- Holds a drone's radio board while it is potted, and takes away its transmitter's heat.
- Datum: centre of the board's underside, z toward the open side.
- Board: 92 x 56 x 1.6 mm with 3 mm corners; 3.2 mm holes at x ±41.5, y ±23.5.
- Resin must cover both faces, up to z = 6.
- Transmitter: 6 W, 30 x 26 mm, centred at (0, 10), top at z = 6. A heat pad 2 mm thick when squeezed lies on it, and on that a flat aluminium plate that ends on the tray along the +y side.
- Mounting: M3 on four 15 mm standoffs at (±53, -15) and (±53, 22). The +y pair also holds the heat plate.
- The deck lies at the standoffs' feet.
- Damp, dusty air.
- 20,000 a year.

Heat settles the material. Six watts go from the plate into one long wall, 1.5 mm thick, 94 mm long and 12 mm high. In A380, at about 96 W/m K, that costs some 5 K; in nylon it would be hopeless. So the tray is die-cast, and painted on the outside only. The rim, the ears' tops and the room stay bare: 0.07 mm of paint, at 0.2 W/m K, would cost another 15 K on the wall's 141 mm² of rim, and would make the 3.1 mm pegs too thick for the board's 3.2 mm holes.

The rim stands at z = 8. That is the transmitter's top plus the squeezed pad, so the plate lies flat on the rim, and the resin stays 2 mm below it.

Four bosses hold the board 2.5 mm above the floor, so resin runs underneath. A tapered peg on each enters the board's hole and places it without screws. The room is 1 mm larger than the board all round at the rim, and its walls have 2° of draft.

Four ears, 2 mm thick, stand at the rim. With 15 mm standoffs the floor hangs 5 mm clear of the deck.

The model, in CadQuery:

```python
"""Radio tray. Of metal, as it is the transmitter's heat sink."""

import cadquery as cq

CORNER_R = 1  # inside corner along the floor
BOARD_T = 1.6
BOARD_INSET = 4.5
TRAY_WALL = 1.5
TRAY_FLOOR = -2.5
TRAY_EAR_Z = 6
TRAY_RIM = 8
RADIO_BOARD = (92, 56, [(53, -15), (53, 22)])
CLEAR = {3: 3.4, 4: 4.5, 5: 5.5, 6: 6.6}
SIDES = (1, -1)


def level(z):
    return cq.Workplane("XY", origin=(0, 0, z))


def round_board(board, out):
    w, l = board[0] + 2 * out, board[1] + 2 * out
    return cq.Sketch().rect(w, l).vertices().fillet(3 + out)


def tray_room(board):
    return (
        level(TRAY_RIM)
        .placeSketch(round_board(board, 1))
        .extrude(TRAY_FLOOR - TRAY_RIM, taper=2)
        .faces("<Z")
        .edges()
        .fillet(CORNER_R)
    )


board = RADIO_BOARD
w, l, ears = board
tray_ears = [(s * x, y) for x, y in ears for s in SIDES]
ear_ribs = [(s * (w / 2 + x) / 2, y) for x, y in ears for s in SIDES]
rib_length = ears[0][0] - w / 2 + 9
board_holes = [(sx * (w / 2 - BOARD_INSET), sy * (l / 2 - BOARD_INSET)) for sx in SIDES for sy in SIDES]

tray = (
    level(TRAY_RIM)
    .placeSketch(round_board(board, 1 + TRAY_WALL))
    .extrude(TRAY_FLOOR - TRAY_WALL - TRAY_RIM, taper=2)
    .faces("<Z")
    .edges()
    .fillet(CORNER_R + TRAY_WALL)
)
tray = tray.union(
    level(TRAY_RIM).pushPoints(ear_ribs).slot2D(rib_length, 9).extrude(TRAY_EAR_Z - TRAY_RIM, taper=5)
)
tray = tray.cut(tray_room(board))

# Four bosses set the board above the floor.
tray = tray.union(level(TRAY_FLOOR).pushPoints(board_holes).circle(6.2 / 2).extrude(-TRAY_FLOOR, taper=5))
tray = tray.union(level(0).pushPoints(board_holes).circle(3.1 / 2).extrude(BOARD_T + 1, taper=5))

tray = tray.cut(
    level(TRAY_EAR_Z)
    .pushPoints(tray_ears)
    .circle((CLEAR[3] + 0.3) / 2)
    .extrude(TRAY_RIM - TRAY_EAR_Z, taper=5)
)

result = tray
```
